A drone's camera gimbal, about 18 g in all, hangs from this part. The part itself hangs on four rubber dampers under the aircraft's chin.

Datum: the yaw axis, y toward the tail, z 0 at the yaw motor's lower end; mm.

- Dampers: at x ±13.5, y −9 and 14.5. Each grips a 1.2 thickness, from z 1.0 to 2.2, in a 3.8 hole; its flanges are 5.4 across.
- Chin: underside at z 6.0, with a hole of 17.2 round the axis. From y 1 toward the tail a cheek hangs from it on each side, with its inner face at x ±19. Nothing may touch chin or cheeks as the gimbal sways.
- Yaw motor: 11 diameter, 7 long, fixed at its upper end by two M1.4 screws at x ±3.5. Its leads leave upward through a 3 bore and at its rear side.
- Turning column below: half-width 4.04, y 7.5 to 18, top at z 0. It must be stopped at ±23°; the motor gives 2.5 mN m.
- Folded rotors pass beyond x ±20.
- 100,000 a year.

The motor is longer than the gap under the chin, so I raise it in a cup through the chin's hole instead of hanging the camera lower.

The cup is 14.2 mm outside and 11.5 mm inside, with a 1.2 mm end wall that takes the two screws and has a window for the leads. About 1.5 mm is left round it for sway.

The plate is 35 × 31.5 mm and 2 mm thick for stiffness. Its sides stand 1.5 mm clear of the cheeks. Round each damper's hole it is sunk to the 1.2 mm that the rubber grips.

Two lugs reach down to z −1.5, beside the column's top. Each is turned by 23°, so the column's flat side meets it squarely at the end of travel. At about 10 mm from the axis the motor presses with only 0.25 N.

PC-ABS gives toughness for knocks, and every feature draws vertically in a mould without slides.

CAD program (CadQuery, mm):

```python
"""Damper plate. The brief's datum lies at (0, -61.5, 35.3) here; the axes point the same ways."""

import math
import cadquery as cq

WALL = 1.2
CLEAR = 1.7
SIDES = (1, -1)
YAW_Y = -61.5
DRUM_D = 14.2
PANCAKE_D = 11
PANCAKE_H = 7
PANCAKE_CIRCLE = 7
YAW_STOP, YAW_LUG, YAW_LUG_Z = 23, (4.08, 5.6, 8.5, 11.5), 33.8  # two lugs that the turning column meets, and on which it is homed
PAD_Z = 35.3
PLATE_Z = 36.3
PLATE_T = 2
DAMPER_X = 13.5
DAMPER_Y = (-70.5, -47)
DAMPER_NECK = 3.8


def tan(degrees):
    return math.tan(math.radians(degrees))


def peg(x, y, d, z0, z1, draft):
    """A round boss or hole, d across at z0, narrowing toward z1 by the draft."""
    length = z1 - z0
    return cq.Workplane(obj=cq.Solid.makeCone(d / 2, d / 2 - length * tan(draft), length, cq.Vector(x, y, z0)))


def damper_places():
    return [(side * DAMPER_X, y) for y in DAMPER_Y for side in SIDES]


def pancake_holes():
    return [(side * PANCAKE_CIRCLE / 2, 0) for side in SIDES]


top = PAD_Z + PANCAKE_H

plate = (
    cq.Workplane("XY", origin=(0, sum(DAMPER_Y) / 2, PLATE_Z))
    .rect(2 * DAMPER_X + 8, DAMPER_Y[1] - DAMPER_Y[0] + 8)
    .extrude(PLATE_T)
    .edges("|Z")
    .fillet(4)
)
necks = (
    cq.Workplane("XY", origin=(0, 0, PLATE_Z))
    .pushPoints(damper_places())
    .circle(DAMPER_NECK / 2)
    .extrude(PLATE_T)
)
plate = plate.cut(necks)
for x, y in damper_places():
    plate = plate.cut(peg(x, y, 9, PLATE_Z + WALL, PLATE_Z + PLATE_T, -10))

plate = plate.union(peg(0, YAW_Y, DRUM_D, PLATE_Z + 0.5, top + WALL, 1))
plate = plate.cut(peg(0, YAW_Y, PANCAKE_D + 0.5, PLATE_Z - 1, top, 1))

screws = (
    cq.Workplane("XY", origin=(0, YAW_Y, top - 1))
    .pushPoints(pancake_holes())
    .circle(CLEAR / 2)
    .extrude(3)
)
# for the leads
leads = (
    cq.Workplane("XY", origin=(0, YAW_Y, top - 1))
    .center(0, 1.6)
    .rect(3.2, 6.4)
    .extrude(3)
    .edges("|Z")
    .fillet(1)
)
plate = plate.cut(screws).cut(leads)

x0, x1, y0, y1 = YAW_LUG
lug = (
    cq.Workplane("XY", origin=(0, YAW_Y, YAW_LUG_Z))
    .transformed(rotate=(0, 0, -YAW_STOP))
    .center((x0 + x1) / 2, (y0 + y1) / 2)
    .rect(x1 - x0, y1 - y0)
    .extrude(PLATE_Z + 0.3 - YAW_LUG_Z)
)
plate = plate.union(lug).union(lug.mirror("YZ"))

result = plate
```
